An installer lays eight wires in this loose piece, trims them, and has them pushed together onto fixed metal blades. Datum: the seat it stops on, and the cable's axis; mm.

1. Wires: solid, 0.9 to 1.5 over the insulation. Four pairs arrive along the axis from behind. They must stay put while trimmed.
2. Blades: 1.9 wide in x, 0.4 thick in z, tips 3.2 behind the seat, at x ±1.55 and ±4.15, z ±3.7. Each wire crosses its blade along z and needs support on both sides.
3. Guides on the seat: x 4.1 to 5.25 on each side, 5.6 long, one 1.2 high and the other 1.8.
4. Two hinged jaws push on the back, above and below, with 130 N each, sliding as they close. Their shoulders start at x ±4.5 and end 5.65 behind the seat. Their side walls are 13 apart.
5. Insulating, V-0.
6. 500,000 a year.

The piece is moulded in PC V0, tough enough for the jaws' push, and measures 12.6 x 11.2.

The pairs come through an opening of 6.2 x 4.8, wide enough for four of the thickest cores side by side. They turn outward into two rows of four slots, each 1.5 wide. At the outer face every slot narrows to 0.8, so even a 0.9 core is gripped while its end is cut.

Pockets cross the slots for the blades. Their mouths are 0.4 wider than the blade's thickness and taper to 0.15, and they end 0.3 beyond the tips.

Notches of two heights fit the guides, so the cap can't go on upside down. It is 5.7 deep, 0.05 more than the jaws leave, which keeps it pressed on its seat. Back edges of 1 mm radius let the jaws slide.

The part in CadQuery (millimetres):

```python
"""Wire cap. Y runs backwards along the cable's axis; the seat is at y = 17.1."""

import math

import cadquery as cq

DRAFT = 0.5
PLAY = 0.05
GAP = 0.15
IDC_T = 0.4
IDC_W = 1.9
IDC_TIP = 20.3
IDC_X, IDC_Z = (-4.15, -1.55, 1.55, 4.15), 3.7  # a pair in each quadrant
IDC_AT = [(x, z) for z in (IDC_Z, -IDC_Z) for x in IDC_X]
BLOCK_END = 17.1
GUIDE_X = 4.1
GUIDES_H = (1.2, 1.8)
CAP_W, CAP_H, CAP_END, CAP_R, CAP_OPENING = 12.6, 11.2, 22.8, 1, (6.2, 4.8)
WIRE_W, WIRE_Y, NIP_W, NIP_T, NIP_LEAD = 1.5, 19, 0.8, 1, 0.7  # for cores of 0.9 to 1.5 over the insulation


def across(y, x=0, z=0):
    """The plane across the cable's axis at y; its normal points to the front."""
    return cq.Workplane("XZ", origin=(x, y, z))


def mirrored(half, u=0):
    """An outline from its right half, which is given about the line at u."""
    return [(u + x, y) for x, y in half] + [(u - x, y) for x, y in half[::-1]]


def drafted(w, h, r, draft, x=0):
    """A block from WIRE_Y to CAP_END with corner radius r; a positive draft narrows it towards CAP_END."""

    def section(inset):
        sketch = cq.Sketch().rect(w - 2 * inset, h - 2 * inset)
        return sketch.vertices().fillet(r - inset) if r else sketch

    length = CAP_END - WIRE_Y
    end = section(length * math.tan(math.radians(draft))).moved(cq.Location(cq.Vector(0, 0, -length)))
    return across(WIRE_Y, x).placeSketch(section(0), end).loft(ruled=True)


cap = drafted(CAP_W, CAP_H, 0.6, DRAFT)

# round edges for the jaws' cams to slide on
cap = cap.intersect(
    cq.Workplane("XY")
    .box(2 * CAP_W, CAP_END, CAP_H, centered=(True, False, True))
    .edges("|X and >Y")
    .fillet(CAP_R)
)

# two rows of wire slots
rows = (
    cq.Sketch()
    .rect(CAP_W, CAP_H)
    .vertices()
    .fillet(0.6)
    .reset()
    .rect(CAP_W, CAP_OPENING[1], mode="s")
)
cap = cap.union(across(WIRE_Y).placeSketch(rows).extrude(WIRE_Y - BLOCK_END))

for x in IDC_X:
    # their V floors centre a thin wire on its blade
    slot = mirrored(
        [
            (WIRE_W / 2 + GAP, BLOCK_END),
            (WIRE_W / 2, BLOCK_END + 0.4),
            (WIRE_W / 2, WIRE_Y - 0.4),
            (NIP_W / 2, WIRE_Y),
        ],
        x,
    )
    cap = cap.cut(cq.Workplane("XY").polyline(slot).close().extrude(CAP_H / 2 - NIP_T, both=True))

    # beyond the blade each narrows to a nip, which grips the wire's end while it is trimmed
    nip = mirrored(
        [(WIRE_W / 2 + GAP, BLOCK_END), (NIP_W / 2, BLOCK_END + NIP_LEAD), (NIP_W / 2, WIRE_Y)],
        x,
    )
    cap = cap.cut(cq.Workplane("XY").polyline(nip).close().extrude(CAP_H, both=True))

# blind pockets for the blades, with wide mouths
for x, z in IDC_AT:
    cap = cap.cut(
        across(BLOCK_END, x, z)
        .rect(IDC_W + 0.25, IDC_T + 0.4)
        .workplane(offset=BLOCK_END - (IDC_TIP + 0.3))
        .rect(IDC_W + 0.15, IDC_T + 0.15)
        .loft(ruled=True)
    )

# opening for the four pairs, and notches for the guides
cap = cap.cut(drafted(*CAP_OPENING, 1, -DRAFT))
notch_x = GUIDE_X - 2 * PLAY
for s, h in zip((-1, 1), GUIDES_H):
    cap = cap.cut(drafted(CAP_W - notch_x, h + 4 * PLAY, 0, -DRAFT, s * (CAP_W + notch_x) / 2))

result = cap
```
